A small servo motor drives a robot's forearm roll through a toothed belt. This part holds the motor in the elbow housing and sets the belt's tension. Datum: motor axis and mounting face; z toward the belt, x outward, y up.

- Motor: 60 mm frame, Ø50 pilot, four M5 screws on Ø70, 1.4 kg, behind the face.
- Belt: z 17 to 27 mm, on a pulley up to Ø39. The other pulley's centre is 56 mm away, inward and 28° below horizontal.
- Housing seat: a plane 12 mm from the motor axis, facing outward and 45° down. Its fixings centre on z 45 mm, 35.5 mm up the slope: two M5 threads 10.5 mm apart along z, and two Ø5 dowels 20 mm apart up the slope, 3 mm proud.
- Pulley centres must move ±2 mm, with the shaft parallel within 0.15° even while screws are slack.
- Belt pull at peak: about 100 N.
- Dry, closed housing; 300 a year.

Sliding along the seat moves the motor at 45°, while the pulleys' line lies at 28°. The 17° between them costs little: slots with 4.5 mm of travel still move the centres by ±2.25 × cos 17° = ±2.15 mm.

The dowels run in two open forks, 5.04 mm wide. Over their 20 mm spacing, 0.04 mm of play lets the shaft swing by only 0.115°, so the belt can be tensioned before the screws are tight.

The bracket is one piece of 6061-T6, milled from a block, so face, pilot and foot keep their angles without a joint. The motor plate is 8 mm thick, bored for the pilot and tapped M5 right through. An ear on its outer side carries the foot, 26 mm wide, 55 mm long and 8 mm thick, which reaches across the belt beside the pulley to the seat.

The model, in CadQuery:

```python
"""Motor bracket."""

import cadquery as cq

LEAD_IN = 0.5
PLAY = 0.04
CLEAR = {3: 3.4, 4: 4.5, 5: 5.5, 6: 6.6, 8: 9, 10: 11}

MOTOR_FRAME, MOTOR_PILOT, MOTOR_BOLTS, MOTOR_SCREW = 60, 50, 70, 5
BRACKET_T, BRACKET_TILT, BRACKET_TRAVEL = 8, 45, 4.5  # the seat is tilted, so that the foot slides within 17 degrees of the pulleys' line of centres
BRACKET_FOOT, BRACKET_FOOT_AT = (26, 55), (12, 35.5)  # its width and length; from the motor's axis to its face on the seat, and along that to its middle
BRACKET_EAR = [(48.5, 10), (48.5, 22), (40, 30)]  # corners of the plate round the root of the foot
BRACKET_SLOTS, BRACKET_DOWEL, BRACKET_FORKS = (10.5, 45), (5, 12, 9), 20  # spacing and height of the slots; the dowels' diameter, length and depth; their spacing


def bracket_plate():
    """The plate that carries the motor."""
    half = MOTOR_FRAME / 2
    corners = [(-half, -half), (half, -half), *BRACKET_EAR, (-half, half)]
    return cq.Workplane("XY").polyline(corners).close().extrude(BRACKET_T).edges("|Z").fillet(4)


def bracket_foot():
    """It crosses the belt on the pulley's outer side."""
    return cq.Workplane("XY", origin=(*BRACKET_FOOT_AT, 0)).box(BRACKET_T, *BRACKET_FOOT, centered=(False, True, False))


def bracket_slots():
    """On the foot's face that bears on the seat, before this is tilted: two slots for the screws, and two forks that the dowels guide."""
    fork = BRACKET_DOWEL[0] + PLAY
    return (
        cq.Workplane("YZ", origin=(*BRACKET_FOOT_AT, BRACKET_SLOTS[1]))
        .rarray(1, BRACKET_SLOTS[0], 1, 2)
        .slot2D(BRACKET_TRAVEL + CLEAR[5], CLEAR[5])
        .extrude(BRACKET_T)
        .rarray(BRACKET_FORKS + BRACKET_TRAVEL, 1, 2, 1)
        .slot2D(2 * BRACKET_TRAVEL + fork, fork)
        .extrude(BRACKET_T)
    )


foot = bracket_foot().cut(bracket_slots()).rotate((0, 0, 0), (0, 0, 1), -BRACKET_TILT)
bracket = bracket_plate().union(foot)

# the motor's pilot bore, with a lead-in
bracket = bracket.faces("<Z").workplane(origin=(0, 0, 0)).hole(MOTOR_PILOT, BRACKET_T)
bracket = bracket.faces("<Z").edges(cq.selectors.RadiusNthSelector(-1)).chamfer(LEAD_IN)

# the motor's screws
bracket = (
    bracket.faces("<Z").workplane(origin=(0, 0, 0))
    .polarArray(MOTOR_BOLTS / 2, 45, 360, 4)
    .hole(MOTOR_SCREW, BRACKET_T)
)

result = bracket
```
